Halfway along a robot's hollow upper arm there is a hand hole. Its lid also has a second job: a plastic cable clamp hangs from its inner side and steadies four lines that run along the arm.

From the hole's centre: the opening is 100 mm across, in a flat machined pad 136 across, with four M6 threads on a 118 mm circle, at 45° to the arm's length. A 1 mm rubber gasket lies under the lid. The clamp is 66 by 20 mm, its long side across the arm, with two M6 inserts 40 mm apart. Its screws come from outside, with bonded seals 10 mm across under their heads. The arm swings at up to 115°/s in coolant mist, and IP54 applies. Make it for 400 arms a year.

Hanging the clamp from the lid means that the fitter can close it round the cables outside the arm and then put both in together. The clamp's diagonal is 69 mm, so it passes the 100 mm opening.

The lid is a 136 mm disc of 3 mm DC01, laser cut, tumbled and powder coated. Its land on the gasket is 18 mm wide, with four 7 mm holes along the middle.

The clamp's two holes lie at ±20 mm on the line across the arm, between the lid's own screws. They pierce the sealed side, so they are kept to 6.6 mm: the 10 mm bonded seals then still have 1.7 mm of flat steel all round to press on.

Four short lengths of cable are a light load for a plate that spans only 100 mm, so there is no rib or fold.

CAD program (CadQuery, mm):

```python
"""Arm cover."""

import cadquery as cq

CLEAR = {3: 3.4, 4: 4.5, 5: 5.5, 6: 6.6, 8: 9, 10: 11, 12: 13.5, 16: 17.5}

# An opening in the arm's far side, and its cover
hole = 100
cover = 136
screws = 4

SHEET = 3
ARM_CLAMP_SCREWS = [(20, 0), (-20, 0)]

result = (
    cq.Workplane("XY")
    .circle(cover / 2)
    .extrude(SHEET)
    .faces(">Z")
    .workplane(origin=(0, 0, SHEET))
    # the screws straddle the x axis
    .polarArray((hole + cover) / 4, 180 / screws, 360, screws)
    .hole(CLEAR[6] + 0.4)
    .faces(">Z")
    .workplane(origin=(0, 0, SHEET))
    .pushPoints(ARM_CLAMP_SCREWS)
    .hole(CLEAR[6])
)
```
